On each side of a prosthetic knee one link joins thigh and shin, 4,000 a year in all, exposed to sweat and carrying up to 5,400 N along its length. It fits two 9.99 mm axles 55.8 mm apart: one has a 16 mm head with a flat 6.35 mm from its axis, which the link must keep from turning, and the other ends in a 15.8 mm adjusting screw on a wave spring, locked by an M4 screw 10.9 mm from the axis; on the opposite side of the knee the two ends change places. Inside, at each axle, lie a 0.8 mm shim of 21 mm diameter with a 13.8 mm bore and a 1.5 mm friction washer with a 16 mm bore, then a seal 2.3 mm from the link's face, and in full bend the link's rear edge passes under a plate 14 mm above the upper axle.

Because the ends change places from side to side, one symmetrical outline can serve both, turned end for end. I have it investment cast in stainless 420, then machined, hardened to 28 HRC and ground in both eyes in one holding.

It is 20.5 mm wide and 5 mm thick. The weakest section, across the adjusting screw's eye, keeps 42 mm², so 5,400 N gives about 130 MPa. A forward bow of 3.3 mm adds some 2 mm of room under the plate.

One end has a 2 mm recess with a flat, which keys the axle's head; the other has a round one 2.8 mm deep for spring and screw. The keyed recess has corner radii of 0.8 mm, milled with a 1.5 mm cutter: radii of 1.6 mm would overlap the two sharp corners of the axle's head by 0.02 mm and keep it from seating, while these clear them by 0.03 mm, more than the 0.02 mm that the axle can shift to any side in its eye. A hub behind each eye reaches 2 mm inward through shim and washer, stops 0.3 mm short of the seal and lengthens the bearing on the axle. Eyes of 10.03 mm leave 0.04 mm of play, so the link can lie flat on both washers.

CAD program (build123d, mm):

```python
"""Side link, lying flat: its inner face is z = 0 with the hubs below, its front is toward +y and its keyed end at +x. The origin is midway between the eyes."""

import functools
import math
from build123d import *

HEIGHT = 180
BODY_AT = Vector(0, 0, 17)  # the body's origin: the mouth of the tube clamp
HEAD_AT = Vector(-16, 0, HEIGHT)  # the head's origin: the middle of the plate's top
PIVOT_A = Vector(14.5, -21.5)  # head to side links
PIVOT_D = Vector(36.5, -33)  # head to rear link
PIVOT_B = Vector(-17.5, 88)  # body to side links
PIVOT_C = Vector(12, 86)  # body to rear link
LEAD_IN = 0.3
LINK_WIDTH, LINK_THICK, LINK_BOW, LINK_EDGE = 20.5, 5, 3.3, 0.6
HEAD_RECESS_D, HEAD_RECESS_DEPTH, KEY_FLAT, KEY_CORNER = 16.2, 2, 6.4, 0.8  # the corner radii clear the sharp corners of the axle's head
STAR_RECESS_DEPTH = 2.8
HUB_D, HUB_LENGTH = 13.6, 2  # each eye reaches through shim and friction washer, to just short of the seal
EYE_D = 10.03  # both eyes slide on their axles with 0.04 of play, so the links take up errors of pitch and lie flat on all four washers
PANEL_WIDTH, PANEL_HALF, PANEL_DEPTH, PANEL_BOW = 5.2, 15.3, 0.4, (1.3, 2.3)
LOCK_SCREW = 4
LOCK_RADIUS = 10.9
LOCK_ANGLE = 40
DOWN = (Align.CENTER, Align.CENTER, Align.MAX)


def polar(radius, angle):
    return Vector(radius, 0).rotate(Axis.Z, angle)


def across(p, y=0.0):
    """The point (x, z) of a side view, at y."""
    return Vector(p.X, y, p.Y)


A, D = (HEAD_AT + across(p) for p in (PIVOT_A, PIVOT_D))
B, C = (BODY_AT + across(p) for p in (PIVOT_B, PIVOT_C))
LINK_LENGTH = (A - B).length
KEY_ANGLE = 180 - 2 * math.degrees(math.atan(2 * LINK_BOW / LINK_LENGTH))  # the flat lies square to the link's bow
LOCK_AT = Vector(-LINK_LENGTH / 2, 0) + polar(LOCK_RADIUS, LOCK_ANGLE)


def link_outline():
    with BuildSketch() as outline:
        SlotArc(Edge.make_three_point_arc((-LINK_LENGTH / 2, 0), (0, LINK_BOW), (LINK_LENGTH / 2, 0)), LINK_WIDTH)
    return outline.sketch


def key_recess():
    with BuildSketch() as recess:
        Circle(HEAD_RECESS_D / 2)
        split(bisect_by=Plane(polar(KEY_FLAT, KEY_ANGLE), z_dir=polar(-1, KEY_ANGLE)))
        fillet([v for v in recess.vertices() if abs(Vector(v).dot(polar(1, KEY_ANGLE)) - KEY_FLAT) < 0.01], KEY_CORNER)
    return recess.sketch.moved(Location((LINK_LENGTH / 2, 0)))


@functools.cache
def side_link_casting():
    outline = link_outline()
    with BuildPart() as casting:
        extrude(outline, amount=LINK_THICK, dir=(0, 0, 1))
        fillet(casting.edges().group_by(Axis.Z)[-1], LINK_EDGE)
        with BuildSketch(Plane.XY.offset(LINK_THICK)):
            SlotArc(Edge.make_three_point_arc((-PANEL_HALF, PANEL_BOW[0]), (0, PANEL_BOW[1]), (PANEL_HALF, PANEL_BOW[0])), PANEL_WIDTH)
        extrude(amount=-PANEL_DEPTH, dir=(0, 0, 1), mode=Mode.SUBTRACT)
    return casting.part


@functools.cache
def make_side_link():
    """Both sides take the same link, turned end for end."""
    casting, keyed = side_link_casting(), key_recess()
    with BuildPart() as link:
        add(casting)
        with GridLocations(LINK_LENGTH, 0, 2, 1):
            Cylinder(HUB_D / 2, HUB_LENGTH, align=DOWN)
        with BuildSketch(Plane.XY.offset(LINK_THICK)):
            add(keyed)
        extrude(amount=-HEAD_RECESS_DEPTH, mode=Mode.SUBTRACT)
        with Locations((-LINK_LENGTH / 2, 0, LINK_THICK)):
            Cylinder(HEAD_RECESS_D / 2, STAR_RECESS_DEPTH, align=DOWN, mode=Mode.SUBTRACT)
        with GridLocations(LINK_LENGTH, 0, 2, 1):
            Hole(EYE_D / 2)
        chamfer(link.edges().filter_by(GeomType.CIRCLE).filter_by(lambda e: abs(e.radius - EYE_D / 2) < 0.01), LEAD_IN)
        chamfer(link.edges().group_by(Axis.Z)[0].filter_by(lambda e: abs(e.radius - HUB_D / 2) < 0.01), LEAD_IN)
        with Locations(LOCK_AT):
            Hole(LOCK_SCREW / 2)
    return link.part


result = make_side_link()
```
